- Closes the bottom of a vacuum pump's motor sleeve and holds 0.15 l of perfluoropolyether oil. It must not leak, and service must be able to drain it from below.
- Datum: the sleeve's lower face, z = 0, up positive.
- Sleeve: flange Ø176, bore Ø128, eight M5 threads on Ø160, 10 mm deep.
- Oil cup: an aluminium tube, Ø24.07 outside, standing upright on the axis with its foot at z = -3. The Ø12 end of the shaft spins inside the cup's Ø14 lip and must not touch it.
- Room: rubber mounts leave Ø179 clear; the floor is at z = -20.
- The whole pump may weigh 50 kg and is already at 43.5 kg, so weight counts.
- Build rate: 500 a year.

This is a flat lid, turned from a slug of aluminium 6061. At Ø176 × 8 mm it weighs about 195 cm³ × 2.7 = 0.53 kg; steel would weigh 1.5 kg.

The seal is a 3 mm O-ring in a face groove 2.31 mm deep, which squeezes it by 23%. The groove runs from Ø134 to Ø142, outside the sleeve's bore and inside the screws, so the screw holes stay dry.

The cup is pressed into a Ø24 seat, 3 mm deep and 0.07 mm tight. The plate needs no spigot to centre it: the eight Ø5.5 holes let it shift 0.25 mm, while the shaft has 1 mm round it in the cup's lip.

The 8 mm thickness leaves 5 mm under the cup and 4 mm under the screw heads. The heads are sunk 4 mm, so they stand only 1 mm proud, well above the floor. An M10 × 1 drain goes through the plate 40 mm from the axis, where the oil lies on the flat floor.

The model, in CadQuery:

```python
"""Sump plate."""

import cadquery as cq

SLEEVE_FLANGE_R = 88
SUMP_T = 8
SUMP_SCREWS = (80, 8, 0)
SUMP_HEAD_SUNK = 4
OIL_PLUG_THREAD = (10, 1)
SUMP_SEAL, DRAIN_AT = (135, 3), (0, 40)
CUP_D = 24
CUP_SUNK = 3
METRIC = {3: (0.5, 3.4, 5.5, 2.5, 6.5), 4: (0.7, 4.5, 7, 3, 8), 5: (0.8, 5.5, 8.5, 4, 9), 6: (1, 6.6, 10, 5, 11), 8: (1.25, 9, 13, 6, 15)}
SQUEEZE, GROOVE_W = 0.77, 1.33  # depth and width of an O-ring's groove, in cords

radius, count, first = SUMP_SCREWS
_, hole, _, _, wide = METRIC[5]
inside, cord = SUMP_SEAL
middle = (inside + cord) / 2

plate = (
    cq.Workplane("XY")
    .circle(SLEEVE_FLANGE_R)
    .extrude(-SUMP_T)
    .faces("<Z")
    .edges()
    .chamfer(1)
)
plate = plate.faces(">Z").workplane().circle(CUP_D / 2).cutBlind(-CUP_SUNK)

# The groove of an O-ring (bore, cord) in a face that looks up.
plate = (
    plate.faces(">Z")
    .workplane()
    .circle(middle + GROOVE_W * cord / 2)
    .circle(middle - GROOVE_W * cord / 2)
    .cutBlind(-SQUEEZE * cord)
)

plate = (
    plate.faces("<Z")
    .workplane()
    .polarArray(radius, first, 360, count)
    .cboreHole(hole, wide, SUMP_HEAD_SUNK)
)
plate = plate.faces(">Z").workplane().pushPoints([DRAIN_AT]).hole(OIL_PLUG_THREAD[0])  # drain

result = plate
```
